The live copper pin of a high-voltage plug carries a plastic tip, 12.7 mm across and 59 mm long, that follows it through the arc when the plug is pulled. This part is the tip's backbone and ties it to the pin. The pin's end has a bore, 6.5 mm wide and 18 mm deep, crossed by a 2 mm pin 8.5 mm from the end face. The tip is moulded hot round this part and shrinks as it cools; it must neither slide off nor pull short. Nothing conductive may reach into the tip. Plan for 100,000 a year.

A metal backbone would carry the live end into the tip, so it has to be an insulator that is strong along its length. Pultruded glass fibre is that, and it stands the hot plastic. Quarter-inch rod is a stock size, 6.35 mm, and leaves 0.075 mm a side in the bore for epoxy.

Sawn to 73 mm, it goes 17 mm into the copper and 56 mm into the tip. The bore is 1 mm deeper, so the tip's end can seat on the copper.

Three cross holes of 2.5 mm are drilled in a jig. One takes the 2 mm pin with play, which the epoxy fills. The other two lie 8 and 48 mm outside the copper. Plastic flows through them and locks near both ends of the tip, so the fibre holds the tip's length while it cools.

CAD program (build123d, mm):

```python
"""Follower core."""

from build123d import *

ROD_L = 135.5
PIN_Z = 127
CORE_D = IN / 4
CORE_IN = 17
CORE_OUT = 56
CORE_HOLE, CORE_HOLE_ZS = 2.5, (PIN_Z - ROD_L, 8, 48)  # one for the pin, two that lock both ends of the follower
UP = (Align.CENTER, Align.CENTER, Align.MIN)

with BuildPart() as p:
    with Locations((0, 0, -CORE_IN)):
        Cylinder(CORE_D / 2, CORE_IN + CORE_OUT, align=UP)
    with Locations(*[Plane.XZ * Pos(0, z) for z in CORE_HOLE_ZS]):
        Hole(CORE_HOLE / 2)

result = p.part
```
